- The right-hand side of a drone's camera mount: it carries one end of the tilting pod and closes the servo's housing.
- Datum: tilt axis at mid-width; x outward to the right, y back, z up.
- Pod: side at x 12.3, 1.2 mm wall, 5.2 mm hole on the axis. It weighs 4 g, tilts 90°, and soft foam pushes it toward this piece.
- Bracket: meets this piece at x 12.6; two 1.7 mm tapping screws at y 12.9, z −2.4 and 10.8.
- Servo: end face at x 10.3, y 14.9 to 23.1, z −4.1 to 12.1; it must not slide out. Its horn screw reaches x 13.0.
- Link: 1 mm wire at x 13.8, running back 19 mm from its hook in the pod, moving 3.0 to 5.5 mm above the axis. It must not unhook.
- Behind y 10 a belly cover leaves room to x 16; a deck lies at z 13.8.
- Outdoors, knocks on landing; 100,000 a year.

Three loose things end at this wall: pod, servo and link. One ABS moulding, drawn along the tilt axis, can hold all three with features that point the same way.

A stub axle, 5 mm at its tip, reaches 1.7 mm past the pod's outer face, through its 1.2 mm wall. It is cored to about 2.8 mm, which leaves it a 1.1 mm wall. Round it three ribs, 120° apart with one straight down, take the foam's push at x 12.32. They reach 3.5 mm out from the axis but only 2.0 mm above it, so the wire passes over them, and it clears the axle by 0.5 mm. A full 7 mm shoulder would make a ring with the axle, 2.2 mm thick where they meet the 1.2 mm disc, and leave a sink mark on the disc's outside. The ribs are 0.6 mm thick at the pod and, with their draft, 0.7 mm at the disc, which is about 60% of its wall; they are enough for soft foam. The axle alone may still mark faintly; a matt texture on the disc hides that.

A small wall stands 0.2 mm outside the wire and keeps it hooked. A 2.4 mm peg ends 0.05 mm from the servo and holds it in its pocket.

The shell has 1.2 mm walls: a stepped disc round the axis, out to x 19.1, and a flatter housing behind it, out to x 15.9, which fits inside the belly cover. The screw heads sit in wells.

CAD program (build123d, mm):

```python
"""Camera cheek. The right cheek, which closes the servo's pocket.

It is drawn as a left cheek and mirrored at the end, so outward is -x here; the tilt axis lies at y -56.3, z 15.8.
"""

import math
from build123d import *

WALL = 1.2
RIB = 1.0
DRAFT = 1.0  # degrees
FINE_DRAFT = 0.6
CLEAR = 1.9
WELL = 3.8
DECK_Z = 29.6
BELLY_FRONT = -46.2
TILT_Y = -56.3
TILT_Z = 15.8
CAMERA_W = 24.6
CHEEK_X, CHEEK_OUT, CHEEK_R, DISC_OUT, DISC_R, CHEEK_TAIL = 12.6, 17.7, 8, 19.1, 6, 7
STUB_D, STUB_BORE = 5, 2.8
HOUSING_X, HOUSING_Y, HOUSING_Z = 15.9, (BELLY_FRONT, -30.6), (10.3, DECK_Z)
BAR_Y = -43.4
BAR_Z = (13.4, 26.6)
SERVO_TOP = 10.3
LINK_L = 19
LINK_D = 1
LINK_X = 13.8
SERVO_Y = TILT_Y + LINK_L


def lean(height, degrees):
    return abs(height) * math.tan(math.radians(degrees))


def rect(x0, x1, y0, y1):
    return [(x0, y0), (x1, y0), (x1, y1), (x0, y1)]


def inset(points, by):
    """An outline with all its edges moved inward."""
    turn = math.copysign(1, sum(a[0] * b[1] - a[1] * b[0] for a, b in zip(points, points[1:] + points[:1])))
    moved = []
    for before, here, after in zip(points[-1:] + points[:-1], points, points[1:] + points[:1]):
        m, n = ((Vector(b) - Vector(a)).normalized().cross(Vector(0, 0, -turn)) for a, b in ((before, here), (here, after)))
        corner = Vector(here) + (m + n) * (by / (1 + m.dot(n)))
        moved.append((corner.X, corner.Y))
    return moved


def stack(layers, plane=Plane.XY):
    """A solid through outlines (height over the plane, points, corner radius), straight from one to the next."""
    with BuildPart() as solid:
        for height, points, corner in layers:
            with BuildSketch(plane.offset(height)) as layer:
                with BuildLine():
                    Polyline(*points, close=True)
                make_face()
                if corner:
                    fillet(layer.vertices(), corner)
        loft(ruled=True)
    return solid.part


def prism(points, start, end, draft=0, corner=0, plane=Plane.XY):
    """The outline at start, drawn to end; a positive draft narrows it on the way."""
    if not draft:
        with BuildPart() as solid:
            with BuildSketch(plane.offset(start)) as outline:
                with BuildLine():
                    Polyline(*points, close=True)
                make_face()
                if corner:
                    fillet(outline.vertices(), corner)
            extrude(amount=end - start, dir=plane.z_dir)
        return solid.part
    by = lean(end - start, draft)
    return stack([(start, points, corner), (end, inset(points, by), corner and max(corner - by, 0.2))], plane)


def peg(at, start, end, d, draft=0, plane=Plane.XY):
    """A round boss or hole of diameter d at start; a positive draft narrows it toward end."""
    base = Plane(plane.from_local_coords((*at, start)), plane.x_dir, plane.z_dir * math.copysign(1, end - start))
    if not draft:
        return Solid.make_cylinder(d / 2, abs(end - start), base)
    return Solid.make_cone(d / 2, d / 2 - lean(end - start, draft), abs(end - start), base)


def cheek_shape(depth=0.0):
    """A left cheek and the end of the servo housing behind it; with a depth, the room inside."""
    start = CHEEK_X - (1 if depth else 0)
    axis, side = (TILT_Y, TILT_Z), Plane.YZ
    with BuildPart() as cheek:
        add(peg(axis, start, CHEEK_OUT - depth, 2 * (CHEEK_R - depth), DRAFT, side))
        if not depth:
            chamfer(cheek.edges().group_by(Axis.X)[-1], 0.6)
        add(peg(axis, CHEEK_OUT - depth - 0.5, DISC_OUT - depth, 2 * (DISC_R - depth), 4, side))
        if not depth:
            chamfer(cheek.edges().group_by(Axis.X)[-1], 0.4)
        add(prism(rect(TILT_Y, BELLY_FRONT - 0.1 - depth, TILT_Z - CHEEK_TAIL + depth, TILT_Z + CHEEK_TAIL - depth), start, CHEEK_OUT - 0.7 - depth, DRAFT, plane=side))
        add(prism(inset(rect(*HOUSING_Y, *HOUSING_Z), depth), start, HOUSING_X - depth, FINE_DRAFT, 0.3, side))
        add(prism(rect(BELLY_FRONT - 3, BELLY_FRONT + 3, HOUSING_Z[0] + 0.2 + depth, TILT_Z + CHEEK_TAIL - 0.1 - depth), start, HOUSING_X - 0.1 - depth, FINE_DRAFT, plane=side))
    return cheek.part


def cheek_shell():
    with BuildPart() as cheek:
        add(cheek_shape())
        add(cheek_shape(WALL), mode=Mode.SUBTRACT)
        add(peg((TILT_Y, TILT_Z), CAMERA_W / 2 - WALL - 0.5, DISC_OUT - 0.6, STUB_D, -0.5, Plane.YZ))  # stub axle
        add(peg((TILT_Y, TILT_Z), 0, DISC_OUT - WALL, STUB_BORE + 0.2, 0.5, Plane.YZ), mode=Mode.SUBTRACT)
    return cheek.part


side = Plane.YZ
with BuildPart() as cheek:
    add(cheek_shell())
    for z in BAR_Z:
        add(peg((BAR_Y, z), CHEEK_X, CHEEK_OUT, WELL + 2 * RIB + 0.4, plane=side) & cheek_shape(WALL / 2))
        add([peg((BAR_Y, z), CHEEK_X + WALL, 20, WELL - 0.3, plane=side), peg((BAR_Y, z), 10, 20, CLEAR, plane=side)], mode=Mode.SUBTRACT)
    rib = prism(rect(STUB_D / 2 - 0.5, STUB_D / 2 + RIB, -0.3, 0.3), CAMERA_W / 2 + 0.02, DISC_OUT - 0.6, -FINE_DRAFT, plane=side)  # thin, against a sink mark on the disc
    for k in range(3):  # the foam presses the pod on these; the link passes over them
        add(Pos(0, TILT_Y, TILT_Z) * Rot(120 * k + 30, 0, 0) * rib)
    add(peg((SERVO_Y, 25), SERVO_TOP + 0.05, HOUSING_X - 0.6, 2.4, -FINE_DRAFT, side))  # holds the servo in its pocket
    add(prism(rect(TILT_Y + 4.4, TILT_Y + 4.4 + WALL, TILT_Z + 2, TILT_Z + CHEEK_TAIL - 0.7), LINK_X + LINK_D / 2 + 0.2, CHEEK_OUT - 0.9, plane=side))  # keeps the link in
    mirror(about=Plane.YZ, mode=Mode.REPLACE)

result = cheek.part
```
